The base swivel of a hand-guided lifting arm is parked by clamping a pack. Four steel plates that stand still alternate with four friction pieces that turn with the arm. This is the friction piece.

- The steel plates are 59 mm across and 1.5 mm thick. They sit on a square stub that measures 27 mm over its corners.
- The arm has a 63 mm bore with twelve evenly spaced round scallops, 8 mm in diameter, centred on the bore's edge. They must drive the piece, yet let it slide along the axis as the pack closes.
- The four pieces share 8.5 mm of height.
- The pack slips at about 200 N m over seven rubbing faces. A piece with two of them passes 57 N m.
- It runs dry, indoors.
- 480 are needed a year.

The piece has to rub on both faces and pass 57 N m to the arm at its rim. Phenolic laminate does both without a separate carrier. At 2 mm thick, four take 8 of the 8.5 mm.

It is milled from flat sheet, since everything is one outline. Twelve lugs, 7.9 mm wide with round ends, leave 0.05 mm a side in the scallops, so the piece slides. Shared evenly, each lug carries 57 / (12 × 0.0315) = 151 N.

The lug roots have 2.2 mm fillets, because a sharp corner would start a crack in laminate. They end just short of the scallops' edges. Between the lugs the piece is 59 mm across, like the plates, and stays 2 mm clear of the bore. The 30 mm hole clears the stub by 1.5 mm a side.

The part in build123d (millimetres):

```python
"""Brake lining."""

from math import hypot
from build123d import *

BRAKE_D = 59
LINING_T = 2
LINING_BORE = 30
BRAKE_BORE = 63
LUGS = 12
LUG_D = 8
LUG_PLAY = 0.1

with BuildPart() as part:
    with BuildSketch() as face:
        Circle(BRAKE_D / 2)
        for turn in range(0, 180, 360 // LUGS):
            SlotCenterToCenter(BRAKE_BORE, LUG_D - LUG_PLAY, rotation=turn)
        fillet(face.vertices().filter_by(lambda v: abs(hypot(v.X, v.Y) - BRAKE_D / 2) < 0.01), 2.2)
        Circle(LINING_BORE / 2, mode=Mode.SUBTRACT)
    extrude(amount=LINING_T)

result = part.part
```
